- Presses a cuvette against the back wall of its pocket, so that it stands in the same place for every reading.
- Datum: the pocket's axis at the holder's top face; y back, z up, mm.
- The seated cuvette has its front face at y -6.15 and its base at z -20. It slides in and out from above, many times a day; the user's push must stay under 5 N. Take friction as 0.25 on both front and back.
- In front of the cuvette the holder has a slot 9 mm wide, from y -12.5 to the pocket and 20 mm deep.
- An M3 thread in the top face at y -17.5 is available.
- A surrounding well leaves the top face free over x ±8.5, forward to y -22.5.
- Light uses the cuvette's left, right and back faces, never its front.
- Samples and 70% ethanol will get on it.
- 600 a year.

A few newtons are enough to hold a cuvette, and the slot has room for a bent strip. I use hard 301 stainless, which stands spills and ethanol, laser cut and then formed.

The strip is 8 mm wide, 0.5 mm clear of the slot at each side, and 0.4 mm thick. One end is screwed flat on top. The rest slopes down toward the cuvette, so the cuvette wedges it aside on the way in. Its bulge touches 7 mm above the base, then the tip turns away so that its edge can't scrape.

Unloaded, the bulge stands 0.5 mm into the cuvette's space. With about 15 mm of free strip, the rate is 3 x 190,000 x (8 x 0.4³ / 12) / 15³ = 7.2 N/mm, or 3.6 N. Friction on two faces is then 2 x 0.25 x 3.6 = 1.8 N. On the way in, the 20° slope takes up to 3.6 x (tan 34° + 0.25) = 3.3 N, still under 5 N.

Stress at the upper bend is about 3.6 x 13 / (8 x 0.4² / 6) = 220 MPa, low for spring strip. Inside radii are 1.6 mm, four thicknesses, so that hard strip bends without cracking.

The part in build123d (millimetres):

```python
"""Cuvette spring. Here z starts at the holder's underside, 24 mm below the brief's datum."""

from collections import namedtuple
from build123d import *

CUT = Mode.SUBTRACT
UP = (0, 0, 1)
ON_BASE = (Align.CENTER, Align.CENTER, Align.MIN)
PITCH = {3: 0.5, 4: 0.7, 5: 0.8, 9: 1}
CLEAR = 3.4
Bore = namedtuple("Bore", "at along d depth kind")  # kind: drill, ream, tap (all through); flat, seat (bored), blind (tapped); thread (in a bore)


def bores(points, along, d, depth, kind="drill"): return [Bore(p, along, d, depth, kind) for p in points]


def facing(point, way): return Location(Plane(point, z_dir=way))


HOLDER = (-20, 20, -25, 20, 0, 24)
LEAF_SCREW = (0, -17.5)
LEAF_T, LEAF_W, LEAF_R = 0.4, 8, 1.6
LEAF_PATH = [(-22, HOLDER[5] + LEAF_T / 2), (-10.5, HOLDER[5] + LEAF_T / 2), (-5.7, 11), (-7.5, 7)]


def drill(holes):
    for d, depth, kind in dict.fromkeys(h[2:] for h in holes):
        with Locations(*[facing(h.at, h.along) for h in holes if h[2:] == (d, depth, kind)]):
            Cylinder(d / 2, depth, align=ON_BASE, mode=CUT)
            if kind == "blind":
                Cylinder((d - PITCH[d]) / 2, depth + 2.5, align=ON_BASE, mode=CUT)


def strip(path, t, r):
    """The section of a bent sheet of thickness t and inner radius r about its middle line."""
    with BuildSketch() as section:
        with BuildLine():
            FilletPolyline(*path, radius=r + t / 2)
        trace(line_width=t)
    return section.sketch


with BuildPart() as leaf:
    extrude(Plane.YZ * strip(LEAF_PATH, LEAF_T, LEAF_R), LEAF_W / 2, both=True)
    drill(bores([(*LEAF_SCREW, HOLDER[5])], UP, CLEAR, LEAF_T))

result = leaf.part
```
